One bracket design has to carry either of two sensors, 79 mm above a robot's steel floor plate: a code camera that looks down through a 90 mm hole in the floor, or a laser scanner that stands upright. Both weigh under 0.3 kg and have four M4 threads on a 44 mm square in the face that meets the bracket; the camera's lens is 36 mm across and sticks 8 mm out of that face. The robot is dry inside, and 800 brackets are needed a year.

The camera decides the layout: it sits on top and looks down past its own support. So the part is a bridge with a leg on each side of the floor hole. At 110 mm outside it leaves 106 mm between the legs, clear of the 90 mm hole.

The sensors are light, and 2 mm DC01 sheet is stiff enough. Four bends make the top, two legs and two 20 mm feet, all from one blank. Zinc plating is sufficient protection indoors.

A 40 mm hole in the top lets the lens through with 2 mm all round; under the scanner it simply stays empty. Four 4.5 mm holes on the 44 mm square take the M4 screws from below, which works for both sensors.

The bridge is 64 mm deep. Four holes for M5 in the feet, 134 x 40 mm apart, hold it down and can be reached from above.

CAD program (OpenSCAD, mm):

```openscad
// Sensor bridge.

$fn = 96;
eps = 0.01;

CLEAR_4 = 4.5;
CLEAR_5 = 5.5;
SHEET = 2;  // sheet gauge
BEND_R = 2;
LIDAR_W = 64;
BED = 33;
BRIDGE_Z = 112;
BRIDGE_W = 110;
BRIDGE_SCREW = [67, 20];
SENSOR_BOLTS = 44;
SENSOR_EYE = 40;
HAT_FOOT = 20;

function four(x, y) = [[x, y], [-x, y], [-x, -y], [x, -y]];

SENSOR_HOLES = four(SENSOR_BOLTS / 2, SENSOR_BOLTS / 2);

function unit(v) = v / norm(v);
function left(v) = [-v[1], v[0]];

// One side of the strip, s to the left of its middle line; r is the bend radius of that line.
function side(points, r, s) =
    let (n = len(points))
    [
        points[0] + s * left(unit(points[1] - points[0])),
        for (i = [1 : n - 2])
            let (
                u = unit(points[i - 1] - points[i]),
                v = unit(points[i + 1] - points[i]),
                centre = points[i] + r * (u + v),
                bend = r - s * sign(cross(-u, v))
            )
            for (k = [0 : $fn / 4])
                let (a = 360 * k / $fn)
                centre - bend * (cos(a) * v + sin(a) * u),
        points[n - 1] + s * left(unit(points[n - 1] - points[n - 2]))
    ];

// The section of sheet bent through square corners; the points run along its middle.
module bent_strip(points, t) {
    upper = side(points, BEND_R + t / 2, t / 2);
    lower = side(points, BEND_R + t / 2, -t / 2);
    polygon(concat(upper, [for (i = [len(lower) - 1 : -1 : 0]) lower[i]]));
}

// A sheet bridge on two feet; width and top are outside sizes.
module hat(width, top, depth, screws) {
    t = SHEET;
    x = width / 2 - t / 2;
    z = top - t / 2;
    foot = width / 2 + HAT_FOOT;
    difference() {
        rotate([90, 0, 0])
            linear_extrude(height = depth, center = true)
                bent_strip([[-foot, t / 2], [-x, t / 2], [-x, z], [x, z], [x, t / 2], [foot, t / 2]], t);
        for (p = four(screws[0], screws[1]))
            translate([p[0], p[1], -eps])
                cylinder(h = t + 2 * eps, r = CLEAR_5 / 2);
    }
}

difference() {
    hat(BRIDGE_W, BRIDGE_Z - BED, LIDAR_W, BRIDGE_SCREW);
    translate([0, 0, BRIDGE_Z - BED - SHEET - eps]) {
        cylinder(h = SHEET + 2 * eps, r = SENSOR_EYE / 2);
        for (p = SENSOR_HOLES)
            translate(p)
                cylinder(h = SHEET + 2 * eps, r = CLEAR_4 / 2);
    }
}
```
